A camera head rides on the rod of an upright hydraulic cylinder. The rod could spin, so a guide pole beside the cylinder moves up and down with the head. Two of these parts fix the pole's path to the barrel.

- Barrel: 36 mm outside, smooth, with a 4 mm wall; a piston runs inside it at the upper part. No welding or drilling.
- Pole: 16 mm, chromed, its axis 52 mm from the barrel's; it slides 400 mm.
- The head may turn by no more than half a degree either way.
- A knock on the camera twists the head with 18 N m, which the pole passes to the two parts. Their middles are 368 mm apart, and at full lift the head is 586 mm above the upper one's.
- A wiper ring, 21 mm across, is glued under the lower one, round the pole.
- Height on the barrel is set at assembly.
- Outdoors; 20 a year.

What matters is the distance between two holes, so both are milled in one setting from 12 mm 6061-T6 plate. The barrel's hole is 36.2 mm, and the part slides along it to its height. The pole's hole is 16.1 mm. That 0.05 mm of play on a 52 mm radius lets the head turn 0.06 degrees if the pole stays upright. At full lift a pole that tilts in the two holes moves 0.05 + 0.1 x 586 / 368 = 0.21 mm at the head, or 0.23 degrees. A 16.5 mm hole would miss the half degree: 0.25 + 0.5 x 586 / 368 = 1.05 mm, or 1.15 degrees.

The outline follows the holes, with about 8 mm of wall round each. The lug round the pole is 32 mm wide, which gives the wiper a full face to be glued to.

One M6 set screw, opposite the pole, holds the part. A screw force of 2 kN grips with 2 x 0.15 x 2,000 x 0.018 = 11 N m, which is too little. It must not be driven much harder, because the upper part sits over the piston's path. A trial has to show that the bore stays round.

The knock loads the pole above both parts, so the lower one pushes back the other way and the upper one bears more than the whole. At full lift, with the pole free to tilt in the head, that is 18 x (586 + 368) / 368 = 47 N m on the upper part and 29 on the lower. With the screw alone, both would slip on the barrel. So each is also bonded to it with epoxy, on bare, degreased metal and with the pole in place; the 0.1 mm gap takes the glue, and the screw holds the part while it sets. At 5 MPa of shear the bond holds 5 x 3.14 x 36 x 12 x 0.018 = 122 N m. Once the glue has set, the height can't be changed.

During the knock the head still turns too far, because the pole bends. 18 N m on a 52 mm radius is 346 N. At full lift that moves the pole's top by at least 346 x 586³ / (12 x 210,000 x 3,217) = 8.6 mm, even with the pole held rigidly in the upper part and in the head. This is over 9 degrees, against the half degree allowed. No change to this part cures it: the head needs a much stiffer guide than a 16 mm pole.

Half a degree is 0.45 mm at the pole, and play takes 0.21 mm of it. To bend by no more than the other 0.24 mm, even a pole held that rigidly would have to be 16 x (8.6 / 0.24)^0.25 = 39 mm thick. The brief sets 16 mm, so the lead engineer has to choose: a stiffer guide, with new parts to hold it, or a head that a knock turns by over 9 degrees. Until then the model below suits the 16 mm pole.

The part in build123d (millimetres):

```python
"""Mast strap."""

from collections import namedtuple
from build123d import *

MAST_X = -166
MAST_Y = 785
MAST_D = 36
POLE_OFF = 52
POLE_D = 16
STRAPS_Z = (650, 1018)
STRAP_T = 12
X, Y, Z = Vector(1, 0, 0), Vector(0, 1, 0), Vector(0, 0, 1)
BELOW = (Align.CENTER, Align.CENTER, Align.MAX)


def at(origin, z=Z, x=None):
    """A place, by its origin and the ways of its own z and x."""
    return Plane(origin, x_dir=x or (Y if abs(Vector(z).X) > 0.9 else X), z_dir=z).location


STRAPS = [Pos(MAST_X, MAST_Y, z) for z in STRAPS_Z]
Screws = namedtuple("Screws", "kind d length grip places")
GRUB = "ISO4026"
STRAP_SCREWS = Screws(GRUB, 6, 8, 0, [p * at((MAST_D / 2 + 8, 0, STRAP_T / 2), X) for p in STRAPS])


def bore(places, diameter, depth):
    with Locations(*places):
        Cylinder(diameter / 2, depth, align=BELOW, mode=Mode.SUBTRACT)


def seen_from(place, row):
    return [place.inverse() * p for p in row.places]


def tap_through(place, *rows, past=15):
    for row in rows:
        bore([p * Pos(0, 0, 1) for p in seen_from(place, row)], row.d, row.length + past)


with BuildPart() as strap:
    with BuildSketch():
        Circle(MAST_D / 2 + 8)
        SlotCenterPoint((-POLE_OFF / 2, 0), (0, 0), POLE_D + 16)
        Circle(MAST_D / 2 + 0.1, mode=Mode.SUBTRACT)  # the gap takes the epoxy that bonds it to the barrel
        with Locations((-POLE_OFF, 0)):
            Circle(POLE_D / 2 + 0.05, mode=Mode.SUBTRACT)  # close, to keep the head from turning
    extrude(amount=STRAP_T)
    tap_through(STRAPS[0], STRAP_SCREWS)

result = strap.part
```
